This part joins the lower end of a 36 mm aluminium leg to a swivelling mud foot, four times on each of 2,000 fishing seats a year. The foot has a socket for a 24 mm ball, centred 26 mm below the leg's end, and a 5 mm cross pin through that centre. The foot must swivel 26 degrees each way across the pin and tip 60 degrees one way about it, where a notch 17 mm wide takes the neck. The leg presses down with 750 N, and pulling the foot out of mud loads the pin with 300 N. The leg slides up through a 36.5 mm ring, and this part must stop it there. It works in mud and frost.

The ball should carry the sitter, and the pin only keep the foot on. The pin therefore passes loosely through a 4 mm web in the middle of the ball. The 6 mm eye flares at 30 degrees to both sides, so the pin can rock through the 26 degrees.

A 15 mm neck fits the 17 mm notch. An 8 mm core runs down it, leaving 3.5 mm walls. On 126 mm² the 750 N is only 6 MPa.

The top is a cup 12 mm deep that takes the leg with 0.3 mm of play for adhesive. At 42 mm across it cannot enter the 36.5 mm ring, so it is also the stop.

It is moulded in glass-filled nylon. The tool parts along the stem's axis, so its two halves core the ball from both sides, and one slide forms the cup.

The model, in CadQuery:

```python
"""Cup stem."""

from math import radians, tan
import cadquery as cq

BOND = 0.3
LEG_D = 36
BALL_D, BALL_Z, BALL_FLATS, NECK_D, LEG_Z = 24, 24, 19, 15, 50
BALL_WEB, BALL_EYE, BALL_FLARE = 4, 6, 30
CUP_D = 42
CUP_DEPTH = 12


def ball_stem(top):
    """A ball about the origin, pinned along y; top: the outline (r, z) above its neck, from outside to inside."""
    stem = (
        cq.Workplane("XZ")
        .polyline([(0, 0), (NECK_D / 2, 0), (NECK_D / 2, 20), *top, (4.2, top[-1][1]), (4, 10), (0, 10)])
        .close()
        .revolve(360, (0, 0), (0, 1))
    )
    ball = (
        cq.Workplane("XY")
        .sphere(BALL_D / 2)
        .intersect(cq.Workplane("XY").box(BALL_D, BALL_FLATS, BALL_D))
        .cut(cq.Workplane("XY", origin=(0, 0, 10)).circle(4).extrude(BALL_D))
    )
    # cored from both sides; the pin rocks in the eye, and only keeps the foot on
    web = BALL_WEB / 2
    core = (
        cq.Workplane("XY")
        .polyline([
            (0, 0),
            (BALL_EYE / 2, 0),
            (BALL_EYE / 2 + web * tan(radians(BALL_FLARE)), web),
            (7.2, web),
            (7.5, web + 8),
            (0, web + 8),
        ])
        .close()
        .revolve(360, (0, 0), (0, 1))
    )
    return stem.union(ball).cut(core).cut(core.mirror("XZ"))


z, bore = LEG_Z - BALL_Z, (LEG_D + BOND) / 2

result = ball_stem([(CUP_D / 2 - 1, z - 3.5), (CUP_D / 2, z - 2.5), (CUP_D / 2, z + CUP_DEPTH), (bore + 0.6, z + CUP_DEPTH), (bore + 0.12, z + CUP_DEPTH - 1), (bore, z), (8, z), (4.6, z - 2)])
```
